This housing carries a grinder's worm drive and its removable head. Datum: the output axis (y, rearward) at the wheel's mid-plane; x points to the motor, z up.

- Wheel: 62.5 mm across.
- Output shaft: 47 × 12 mm bearing, rear face y = −9.5; 40 × 7 mm seal in front.
- Worm: along x at z = 40, 28.2 mm across, inserted from the motor; 35 × 15.9 mm bearing from x = −25 outward, 1,240 N thrust toward the motor, then a 35 × 1.5 mm bore circlip; 40 × 7 mm shaft seal from x = 45 inward, 40 × 7 mm end cap from x = −53 inward.
- Motor, on the worm's axis: face x = 49.5, behind the grinder's 1.5 mm sheet wall, which the flange meets at x = 48; 128 mm across, 70 mm spigot 4 mm high, four M6 bolts on 115 mm at 45°, two screw heads 10.5 × 3.3 mm on the wall at y = ±45, all turned −3.5° about x.
- Rear cover: y = 31, 65 mm register, four M4 on 75 mm.
- Head: face y = −49; 1:3 cone, 17 mm long, 45.88 mm across 6 mm in; two 4 mm pins at x, z = (21.2, −21.2) and (−21.2, 21.2), 6 mm proud; M10 lock screw from −x at y = −40.

Rated torque is 35 N m. Juice may enter the socket; oil must stay inside. 1,500 a year.

Two crossing bores, a flange and a socket in one body call for a casting. I choose A356 aluminium, gravity die cast, parted at y = 0 with 2° of draft both ways and stock on the machined faces.

The barrel is about 73 mm across at the front face. It grows into a rounded square, 77 mm wide at the parting, to give the cover's screws metal.

The socket is 46 mm at the gauge depth, 0.12 mm over the head's cone, so the faces meet first. Its pin slots are 4.2 mm wide but 5.4 mm long radially: they take torque, 583 N a pin, and leave centring to the cone. About 14 mm of wall is tapped for the lock screw.

A 6 mm drain at y = −33.5, at the socket's inner end, lets juice drip out below. Pockets 11.5 mm across and 4 mm deep clear the motor's screw heads. An M8 hole on top takes the oil.

CAD program (FreeCAD, mm):

```python
"""Gearcase."""

import FreeCAD as App
import Part
from FreeCAD import Vector
from math import cos, radians, sin, sqrt, tan

BODY_W = 200
TOP_Z = 262
MOTOR_D = 128
MOTOR_PCD = 115
MOTOR_SPIGOT = 70
TIE_ANGLES, MOTOR_SCREWS = (45, 135, 225, 315), (-45, 45)
CENTRES = 40
NECK_X = 25
WORM_BEARING_R, WORM_BEARING_W, CLIP_GROOVE_R, CLIP_GROOVE_W = 17.5, 15.9, 18.5, 1.6  # 3202 and DIN 472
CLIP_X = -NECK_X - WORM_BEARING_W
HEAD_X, DROOP, GEAR_Y = -148, 3.5, 158  # the head slopes down to its outlet, so that juice runs away from the drive
CASE_R, WORM_CASE_R, WORM_CASE_END, DRAFT, CASE_BLEND = 38, 27, -53, 2, 3
FLANGE_X, FLANGE_T, POCKET_D, POCKET_DEEP = -BODY_W / 2 - HEAD_X, 9, 11.5, 4  # pockets for the heads of the motor's screws
CASE_FRONT, SOCKET_FLOOR = -49, -30
SOCKET_R, SOCKET_L, TAPER = 24, 17, 1 / 3  # the head's cone, which lets go as soon as it is pulled
DRAIN_D, DRAIN_Y = 6, SOCKET_FLOOR - 3.5  # juice or oil drips out here, between head and seal
CASE_BACK, CHAMBER_R, WORM_BORE_R, BACK_W, BACK_CORNER = 31, 32.5, 15, 77, 24
SEAT_FRONT = -9.5
BEARING_R = 23.5
BEARING_W = 12
SEAL_R = 20
SEAL_W = 7
LEAD_IN = 0.6  # at 30 degrees, on the seats of seals and bearings
RECESS_X = FLANGE_X - 3  # floor of the motor's register
SEAL_FLOOR, CAP_FLOOR = RECESS_X - SEAL_W - 0.5, WORM_CASE_END + SEAL_W
PLUG_X, PLUG_Z, PLUG_SPOT = 3, CENTRES + WORM_CASE_R - 1.5, 16
COVER_PCD = 75
END_PLAY = 0.25  # at the front bearing; the worm pushes the wheel against the rear one
HEAD_FLANGE_R = 36
LOCK_Y = 118
DOWEL_D, DOWEL_L, DOWEL_DEEP, DOWEL_ANGLES = 4, 14, 8, (135, 315)  # two opposite pins take the head's torque as a couple
DOWEL_R = HEAD_FLANGE_R - 1.5 * DOWEL_D
KNOB_STUD_R = 5

X, Y = Vector(1, 0, 0), Vector(0, 1, 0)


def polar(r, angle):
    return r * cos(radians(angle)), r * sin(radians(angle))


def prism(points, way):
    """The solid of a closed outline, extruded that way."""
    return Part.Face(Part.makePolygon(points + points[:1])).extrude(way)


def rod(profile, axis=Y, z=0):
    """The solid of a profile of (radius, station), filled to its axis, which is X or Y at height z."""
    points = [(0, profile[0][1]), *profile, (0, profile[-1][1])]
    if axis == X:
        points = [Vector(station, r, z) for r, station in points]
    else:
        points = [Vector(r, station, z) for r, station in points]
    return Part.Face(Part.makePolygon(points + points[:1])).revolve(Vector(0, 0, z), axis, 360)


def mouth(r, face, way, width=LEAD_IN):
    """The lead-in of a bore that runs from the station face in that way."""
    return [(r + width, face), (r, face + way * width / tan(radians(30)))]


def tapered(r, y):
    return r - abs(y) * tan(radians(DRAFT))


def rounded_square(y, width, corner):
    """The outline of a square across the auger at y."""
    side, flat = width / 2, width / 2 - corner
    middle = flat + corner * sqrt(0.5)
    edges = []
    for angle in (0, 90, 180, 270):
        turn = App.Rotation(Y, -angle)
        a, b, c, d = [
            turn.multVec(Vector(x, y, z)) for x, z in ((side, -flat), (side, flat), (middle, middle), (flat, side))
        ]
        edges += [Part.LineSegment(a, b).toShape(), Part.Arc(b, c, d).toShape()]
    return Part.Wire(edges)


def gearcase_outside():
    """Parted at y = 0, with draft both ways."""
    motor = MOTOR_D / 2
    inner, thick = FLANGE_X - FLANGE_T, motor * tan(radians(DRAFT))
    outline = [(inner, -motor - 1), (FLANGE_X, -motor - 1), (FLANGE_X, motor + 1), (inner, motor + 1), (inner - thick, 0)]
    flange = rod([(motor, 0), (motor, 2 * FLANGE_X)], X, CENTRES).common(
        prism([Vector(x, y, -TOP_Z) for x, y in outline], Vector(0, 0, 2 * TOP_Z))
    )

    # the front half, blended and then mirrored to the back
    barrel = rod([(tapered(CASE_R, CASE_FRONT), CASE_FRONT), (CASE_R, 0)])
    worm_case = rod([(WORM_CASE_R, WORM_CASE_END + 3), (WORM_CASE_R, FLANGE_X - 2)], X, CENTRES).common(
        Part.makeBox(2 * BODY_W, BODY_W, 2 * BODY_W, Vector(-BODY_W, -BODY_W, -BODY_W))
    )
    front = barrel.fuse(worm_case).removeSplitter()
    front = front.makeFillet(CASE_BLEND, [e for e in front.Edges if isinstance(e.Curve, Part.BSplineCurve)])
    body = front.fuse(front.mirror(Vector(0, 0, 0), Y)).cut(
        Part.makeBox(2 * BODY_W, BODY_W, 2 * BODY_W, Vector(-BODY_W, CASE_BACK, -BODY_W))
    )
    worm_case_end = rod([(WORM_CASE_R - 3, WORM_CASE_END), (WORM_CASE_R, WORM_CASE_END + 3)], X, CENTRES)

    sections = [
        rounded_square(y, width, corner)  # room for the cover's screws
        for y, width, corner in (
            (-16, 70, 30),
            (0, BACK_W, BACK_CORNER),
            (CASE_BACK, 2 * tapered(BACK_W / 2, CASE_BACK), tapered(BACK_CORNER, CASE_BACK)),
        )
    ]
    back = Part.makeLoft(sections, True, True)

    # web between barrel and flange
    outline = [(y, tapered(z, y)) for y, z in ((CASE_FRONT, 16), (0, 16), (0, 26), (CASE_BACK, 26))]
    web = prism(
        [Vector(CASE_R - 10, y, z) for y, z in [(y, -z) for y, z in outline] + outline[::-1]],
        Vector(14, 0, 0),
    )
    return body.fuse(worm_case_end).fuse(flange).fuse(back).fuse(web).removeSplitter()


SOCKET_END_R, FRONT_FLOOR = SOCKET_R - SOCKET_L * TAPER / 2, SEAT_FRONT - BEARING_W - END_PLAY
SOCKET = [(SOCKET_R + 0.8, CASE_FRONT), (SOCKET_R - TAPER / 2, CASE_FRONT + 1), (SOCKET_END_R, CASE_FRONT + SOCKET_L), (SOCKET_END_R, SOCKET_FLOOR),
          *mouth(SEAL_R, SOCKET_FLOOR, 1), (SEAL_R, SOCKET_FLOOR + SEAL_W), (SEAL_R - 1.5, SOCKET_FLOOR + SEAL_W), (SEAL_R - 1.5, FRONT_FLOOR)]
CASE_BORE = [*SOCKET, (BEARING_R, FRONT_FLOOR), *mouth(BEARING_R, SEAT_FRONT, -1)[::-1], (CHAMBER_R, SEAT_FRONT), *mouth(CHAMBER_R, CASE_BACK, -1, 1)[::-1]]
WORM_BORE = [*mouth(SEAL_R, WORM_CASE_END, 1), (SEAL_R, CAP_FLOOR), *mouth(WORM_BEARING_R, CAP_FLOOR, 1),
             (WORM_BEARING_R, CLIP_X - CLIP_GROOVE_W), (CLIP_GROOVE_R, CLIP_X - CLIP_GROOVE_W), (CLIP_GROOVE_R, CLIP_X), (WORM_BEARING_R, CLIP_X),
             (WORM_BEARING_R, -NECK_X), (WORM_BORE_R, -NECK_X), (WORM_BORE_R, SEAL_FLOOR), (SEAL_R, SEAL_FLOOR), *mouth(SEAL_R, RECESS_X, -1)[::-1],
             (MOTOR_SPIGOT / 2, RECESS_X), *mouth(MOTOR_SPIGOT / 2, FLANGE_X, -1, LEAD_IN / 2)[::-1]]
TIE_HOLES = [(y, CENTRES + z) for y, z in (polar(MOTOR_PCD / 2, a - DROOP) for a in TIE_ANGLES)]
POCKETS = [(y, CENTRES + z) for y, z in (polar(r, -DROOP) for r in MOTOR_SCREWS)]
COVER_HOLES = [polar(COVER_PCD / 2, a) for a in TIE_ANGLES]
TIE_DEEP, COVER_DEEP = 15, 14
SLOT_W, SLOT_L, SLOT_DEEP = DOWEL_D + 0.2, DOWEL_D + 1.4, DOWEL_L - DOWEL_DEEP + 1  # for the head's pins, which take the torque and leave the centring to the cone


def dowel_slot(angle):
    """A radial slot in the front face, at an angle from z toward x."""
    r, half = SLOT_W / 2, (SLOT_L - SLOT_W) / 2
    near, far = DOWEL_R - half, DOWEL_R + half
    a, b = Vector(-r, CASE_FRONT, near), Vector(-r, CASE_FRONT, far)
    c, d = Vector(r, CASE_FRONT, far), Vector(r, CASE_FRONT, near)
    outline = Part.Wire([
        Part.LineSegment(a, b).toShape(),
        Part.Arc(b, Vector(0, CASE_FRONT, far + r), c).toShape(),
        Part.LineSegment(c, d).toShape(),
        Part.Arc(d, Vector(0, CASE_FRONT, near - r), a).toShape(),
    ])
    slot = Part.Face(outline).extrude(Vector(0, SLOT_DEEP, 0))
    slot.rotate(Vector(0, 0, 0), Y, angle)
    return slot


cuts = [
    rod(CASE_BORE),
    rod(WORM_BORE, X, CENTRES),
    *[Part.makeCylinder(3, TIE_DEEP, Vector(FLANGE_X, y, z), -X) for y, z in TIE_HOLES],  # M6
    *[Part.makeCylinder(POCKET_D / 2, POCKET_DEEP, Vector(FLANGE_X, y, z), -X) for y, z in POCKETS],
    *[Part.makeCylinder(2, COVER_DEEP, Vector(x, CASE_BACK, z), -Y) for z, x in COVER_HOLES],  # M4
    *[dowel_slot(a) for a in DOWEL_ANGLES],
    Part.makeCylinder(DRAIN_D / 2, CASE_R, Vector(0, DRAIN_Y, 0), Vector(0, 0, -1)),
    Part.makeCylinder(KNOB_STUD_R, CASE_R, Vector(0, LOCK_Y - GEAR_Y, 0), -X),  # M10 for the lock knob
    # M8 for the oil plug; 50 ml of food-grade polyglycol gear oil go in here
    Part.makeCylinder(4, WORM_CASE_R, Vector(PLUG_X, 0, CENTRES)),
    Part.makeCylinder(PLUG_SPOT / 2, 5, Vector(PLUG_X, 0, PLUG_Z)),
]

case = gearcase_outside()
for tool in cuts:
    case = case.cut(tool)

result = case
Part.show(result)
```
